The part carries two sensing strips on the back of a finger's first phalanx, together with their wiring.

The origin is the clamp screw's axis at the cloth; y points to the fingertip. Both strips are 6 mm wide and 0.1 mm thick. They lie on each other 3 mm above the cloth, under a plate of 6.5 x 4.4 x 0.38 mm and one M2 x 3 screw. One strip leaves forward and one rearward, and each has a formed bend 4.2 mm from the screw.

Each side needs a place for a solder terminal, 3.6 mm long and 2.6 mm high, behind the strips' clamp. Two 0.6 mm wires leave each terminal forward and two rearward, and hair-thin jumpers arrive from the front. All must lie protected, since fingers brush past each other.

The strips put 11.4 N mm on the part. The finger's back offers 20 mm across, from y = -17 to 6. We use 50 a year.

A thin-walled saddle with a thread and fine side grooves, 50 a year: milled 6061 aluminium, from the top and then from the sides.

It measures 16 x 19 mm. A 6.8 mm channel guides the 6 mm strips and keeps the clamp plate square. The seat is 3 mm high and only 4.4 mm long, as long as the plate. Beyond it the floor drops to 1.5 mm, so the strips flex from the plate's edge on. Only the drop's R1.3 corners still reach under the lower strip's edges, by less than 0.4 mm. The screw gets 3 - 0.2 - 0.38 = 2.4 mm of thread and ends short of the cloth.

Between the wide front cheeks and the rear block the body narrows to 9 mm. This leaves a bay 7.5 mm long on each side for a terminal, sheltered from the next finger. Wires lie in grooves 0.7 mm wide and deep: three in each cheek, the top one for the jumpers, and two in each side of the block. Two eyes with 2 mm holes stand on the block.

Even taken as only 9 mm wide, the base sees 0.02 MPa in its glue.

The part in build123d (millimetres):

```python
"""First mount."""

from collections import namedtuple
from build123d import *

ON_FLOOR = (Align.CENTER, Align.CENTER, Align.MIN)
STRIP_TAIL = 2.2
CLAMP_L = 2 * STRIP_TAIL
Mount = namedtuple("Mount", "front cheek_w cheek_h cheek_rear waist wall_h block_w block_l block_h eyes_w rear cheek_grooves")
FIRST_MOUNT = Mount(4, 16, 6.5, -3, 9, 5, 13, 4.5, 5, 9, -15, 3)
MOUNT_FLOOR, MOUNT_SEAT, MOUNT_EYE_H, MOUNT_EYE_Z, MOUNT_EYE_D, CHANNEL_W, MOUNT_CORNER = 1.5, 3, 9.5, 7.3, 2, 6.8, 1.3
GROOVE_W, GROOVE_DEEP, GROOVE_PITCH, GROOVE_LOW = 0.7, 0.7, 1.3, 2.6  # each takes one wire, glued in; the top one in a cheek takes two jumpers
GROOVES = [GROOVE_LOW + k * GROOVE_PITCH for k in range(3)]
m = FIRST_MOUNT

block_y, cheek_y, cheek_l = m.rear + m.block_l / 2, (m.front + m.cheek_rear) / 2, m.front - m.cheek_rear
with BuildPart() as mount:
    with BuildSketch() as plan:
        with Locations((0, (m.front + m.rear) / 2)):
            Rectangle(m.waist, m.front - m.rear)
        with Locations((0, cheek_y)):
            Rectangle(m.cheek_w, cheek_l)
        with Locations((0, block_y)):
            Rectangle(m.block_w, m.block_l)
        fillet([v for v in plan.vertices() if abs(abs(v.X) - m.waist / 2) < 0.01 and v.Y < 0], MOUNT_CORNER)
    extrude(amount=m.block_h)
    with Locations((0, (m.front + m.rear) / 2, 0)):
        Box(m.waist, m.front - m.rear, m.wall_h, align=ON_FLOOR)
    with Locations((0, cheek_y, 0)):
        Box(m.cheek_w, cheek_l, m.cheek_h, align=ON_FLOOR)
    with Locations((0, block_y, 0)):
        Box(m.eyes_w, m.block_l, MOUNT_EYE_H, align=ON_FLOOR)
    with Locations((0, 0, MOUNT_SEAT)):
        Box(CHANNEL_W, -2 * m.rear, MOUNT_EYE_H, align=ON_FLOOR, mode=Mode.SUBTRACT)
    with BuildSketch(Plane.XY.offset(MOUNT_FLOOR)):  # the seat ends where the clamp plate does
        with GridLocations(1, CLAMP_L - 2 * m.rear, 1, 2):
            RectangleRounded(CHANNEL_W, -2 * m.rear, MOUNT_CORNER)
    extrude(amount=MOUNT_SEAT, mode=Mode.SUBTRACT)
    for wide, y, long, heights in ((m.cheek_w, cheek_y, cheek_l, GROOVES[:m.cheek_grooves]), (m.block_w, block_y, m.block_l, GROOVES[:2])):
        for z in heights:
            with Locations((0, y, z)), GridLocations(wide, 1, 2, 1):
                Box(2 * GROOVE_DEEP, long, GROOVE_W, mode=Mode.SUBTRACT)
    Hole(2 / 2)  # M2
    with Locations(Location((0, block_y, MOUNT_EYE_Z), (0, 90, 0))):
        Hole(MOUNT_EYE_D / 2)

result = mount.part
```
